Design the outer half of a folding joint in a drone's arm. Datum: the tube's axis where the two halves butt, x outboard, z up.

The inner half has a flat face at x = 0. Below, its fork is 17.2 wide inside and holds a 6.5 mm shoulder screw across the arm at x = -7, z = -27, with a friction washer, 1.6 thick when squeezed, on each side of your part. The fork's ceiling, at z = -20, must stop the arm when it hangs 90 degrees down. Above, a tongue 20 wide reaches out to x = 19 with its underside at z = 24. A knob's M6 stud comes down through it at x = 10 and ends at z = 12.

Your part holds the outer tube, 35 x 1.5, and passes three leads, together 12 mm wide, which slide as the arm folds. The motor lifts with 137 N, 400 from the pivot. Outdoors, wet; 1,800 a year.

Thrust makes 55 N m about the pivot. The butt faces take it as pressure near the top, some 45 above the screw, so the eye is pulled with 1.2 kN. Over 6.5 x 14 mm that is 13 MPa of bearing.

The eye is 14 wide, which fills the fork with its two washers. Its end face lies 7 from the pivot and is left square at the bottom: with the arm down, that face turns up against the ceiling and bears as far as 14 from the pivot. The upper corner is rounded to 6.7 so that it swings past.

The sleeve is 41 across and 54 long. An 18 mm bulkhead behind the seam has a 24 mm bore, twice the leads' width, with chamfered edges. A boss rises from it to the tongue and gives the stud 12 mm of thread, ending at the bore. The tube is glued into a 35.2 socket and held by three rivets.

Flat faces, true bores and a thread on several sides mean milling from 6061-T6 block.

CAD program (OpenSCAD, mm):

```openscad
// Hinge lug. The outer half. The seam is at x = 0.

$fn = 96;
eps = 0.01;

TUBE_D = 35;
GLUE = 0.2;  // play of a bonded seat, on the diameter
SLEEVE_D = 41;
HINGE_LEN = 54;
BULKHEAD = 18;
CABLE_BORE = 24;
CABLE_CHAMFER = 1;
KNUCKLE_LEN = 22;
KNUCKLE_BLEND = 6.5;
PIVOT_X = -7;
PIVOT_Z = -27;
PIVOT_D = 6.6;
PIVOT_R = 7;
FORK_W = 30;
LUG_W = 14;
LUG_PLAY = 0.3;
NOSE = 14;
TONGUE_W = 20;
TONGUE_Z = 24;
KNOB_X = 10;
RIVET_X = 47;
RIVET_HOLE = 4.1;
RIVET_ANGLES = [-90, 0, 90];

LUG_Z = PIVOT_Z - NOSE;
LUG_TOP_Z = PIVOT_Z + PIVOT_R - LUG_PLAY;
nose_x = PIVOT_X - PIVOT_R;

// Radial holes in a tube or sleeve along X; 0 is the top.
module rivet_holes(x, angles) {
    for (angle = angles)
        translate([x, 0, 0])
            rotate([angle, 0, 0])
                cylinder(d = RIVET_HOLE, h = SLEEVE_D);
}

// The sleeve with its lock boss above and its pivot boss below, seen along the tube.
module knuckle_section(top, width, bottom) {
    offset(r = -KNUCKLE_BLEND)
        offset(delta = KNUCKLE_BLEND) {
            circle(d = SLEEVE_D);
            translate([-TONGUE_W / 2, 0]) square([TONGUE_W, top]);
            translate([-width / 2, bottom]) square([width, -bottom]);
        }
}

// Bores a hinge half for its tube and the cables.
module tube_socket() {
    r = (TUBE_D + GLUE) / 2;
    cables = CABLE_BORE / 2;
    edge = CABLE_CHAMFER;
    rotate([0, 90, 0])
        rotate_extrude()
            polygon([
                [0, -eps],
                [cables + edge + eps, -eps],
                [cables, edge],
                [cables, BULKHEAD - edge],
                [cables + edge, BULKHEAD],
                [r, BULKHEAD],
                [r, HINGE_LEN - 0.5],
                [r + 0.5 + eps, HINGE_LEN + eps],
                [0, HINGE_LEN + eps]
            ]);
    rivet_holes(RIVET_X, RIVET_ANGLES);
}

// The pivot eye, seen from the side, with its upper nose corner rounded.
module eye() {
    r = PIVOT_R - LUG_PLAY;
    hull() {
        translate([nose_x + r, LUG_TOP_Z - r]) circle(r);
        translate([nose_x, LUG_Z]) square([eps - nose_x, NOSE]);
        translate([nose_x + r, LUG_Z]) square([eps - nose_x - r, LUG_TOP_Z - LUG_Z]);
    }
}

// The slope under the knuckle, from the seam side up to its rear face.
module underside_cut() {
    run = KNUCKLE_LEN + 2;
    rise = 13;
    k = 0.1;  // overshoot along the slope
    rotate([90, 0, 0])
        linear_extrude(2 * LUG_W, center = true)
            polygon([
                [-2 - k * run, LUG_Z - k * rise],
                [KNUCKLE_LEN + k * run, LUG_Z - k * rise],
                [KNUCKLE_LEN + k * run, LUG_Z + rise + k * rise]
            ]);
}

difference() {
    union() {
        translate([KNUCKLE_LEN - eps, 0, 0])
            rotate([90, 0, 90])
                linear_extrude(HINGE_LEN - KNUCKLE_LEN + eps)
                    circle(d = SLEEVE_D);
        rotate([90, 0, 90])
            linear_extrude(KNUCKLE_LEN)
                knuckle_section(TONGUE_Z, LUG_W, LUG_Z);
        rotate([90, 0, 0])
            linear_extrude(LUG_W, center = true)
                eye();
    }
    underside_cut();
    translate([PIVOT_X, 0, PIVOT_Z])
        rotate([90, 0, 0])
            cylinder(d = PIVOT_D, h = FORK_W, center = true);
    translate([KNOB_X, 0, 0])
        cylinder(d = 6, h = TONGUE_Z + eps);
    tube_socket();
}
```
